Mount a Wi-Fi rod antenna upright on the front of a truck's mast. The datum is the midpoint between two M5 threads, which lie side by side, 12 mm apart, in a flat vertical steel face.

- The face runs from 22 mm below the datum to 78 mm above it. On the side away from the lead's hole it is flat for only 10 mm from the datum, then rounds back at a radius of 52 mm.
- Antenna: 70 g, 238 mm high, base 26 mm across, M10 stud 16 mm long with a nut 16 mm across flats.
- The antenna must stand clear of the face, and a spanner must reach the nut.
- Its lead enters a 9 mm hole in the face, 34 mm to one side and 2 mm above the datum; keep that hole free.
- Someone may push the antenna's top with 20 N.
- Indoor use, 150 a year.

An angle from one strip of 3 mm DC01 gives a leg for the face and a shelf for the antenna. It takes a laser blank and a single bend.

The shelf is 34 mm above the screws. Its 10.5 mm hole is 23 mm out from the face, so the antenna's base clears the steel by 10 mm. Below the shelf, about 11 mm remains between the nut's corners and the leg, enough for a thin spanner.

The bracket is 44 mm wide. That keeps its edge 7.5 mm from the lead's hole and gives the leg strength at the screws. A 20 N push at the top acts 272 mm above them. The section between the two 5.5 mm holes and the edges then sees about 110 MPa, below the yield of this soft steel. On the side away from the lead's hole, the leg's last 12 mm hang over the face's rounded corner, up to 1.4 mm off it. If only the 32 mm on the flat carried, their 21 mm of steel between holes and edges would see about 173 MPa. That could start to yield DC01 at its surface, but not fold it: at a yield of 140 MPa, folding takes 21 x 3² / 4 x 140 = 6600 N mm, and the push gives 5440. The leg runs 12 mm below the screws, which spreads the pressure on the face.

The part in build123d (millimetres):

```python
"""Antenna bracket. The brief's datum lies at (0, -65, 1834); z is up, and the shelf stands out from the face toward -y."""

from build123d import *

X, Y, Z = Vector(1, 0, 0), Vector(0, 1, 0), Vector(0, 0, 1)
SIDES = (1, -1)
BAND_Y = -65
ANTENNA_Y = -88
ANTENNA_Z = 1868
ANTENNA_SCREWS = (6, 1834)
CUT = Mode.SUBTRACT


def at(point, way=Z):
    return Plane(point, z_dir=way).location


def across(axis, level):
    """The sketch plane square to an axis: its u and v are y and z, x and z, or x and y."""
    return {"x": Plane.YZ.offset(level), "y": Plane.XZ.offset(-level), "z": Plane.XY.offset(level)}[axis]


def outline(points, plane=Plane.XY):
    """A polygon; a third number rounds that corner."""
    with BuildSketch(plane) as sketch:
        Polygon(*[p[:2] for p in points], align=None)
        for u, v, *radius in points:
            if radius and radius[0]:
                fillet(vertices().sort_by_distance((u, v, 0))[0], radius[0])
    return sketch.sketch


def slab(points, axis, low, high, mode=Mode.ADD):
    extrude(outline(points, across(axis, low)), high - low, dir={"x": X, "y": Y, "z": Z}[axis], mode=mode)


def folded(path, t, r):
    """The section of bent sheet: it lies to the left of the path, with inside radius r."""
    ways = [(Vector(*b) - Vector(*a)).normalized() for a, b in zip(path, path[1:])]
    near, far = [], []
    for k, point in enumerate(path):
        a, b = ways[max(k - 1, 0)], ways[min(k, len(ways) - 1)]
        inner, turn = Vector(*point) + Z.cross(a + b) * t / (1 + a.dot(b)), a.cross(b).Z
        radii = (0, 0) if abs(turn) < 1e-9 else (r + t, r) if turn > 0 else (r, r + t)
        near.append((*point, radii[0]))
        far.append((inner.X, inner.Y, radii[1]))
    return near + far[::-1]


def bosses(d, starts, way, length, mode=Mode.ADD):
    with Locations(*[at(p, way) for p in starts]):
        Cylinder(d / 2, length, align=(Align.CENTER, Align.CENTER, Align.MIN), mode=mode)


def holes(d, starts, way, depth):
    bosses(d, starts, way, depth, CUT)


with BuildPart() as part:
    slab(folded([(BAND_Y, ANTENNA_SCREWS[1] - 12), (BAND_Y, ANTENNA_Z), (ANTENNA_Y - 16, ANTENNA_Z)], 3, 3), "x", -22, 22)
    holes(5.5, [(s * ANTENNA_SCREWS[0], BAND_Y, ANTENNA_SCREWS[1]) for s in SIDES], -Y, 3)
    holes(10.5, [(0, ANTENNA_Y, ANTENNA_Z)], -Z, 3)

result = part.part
```
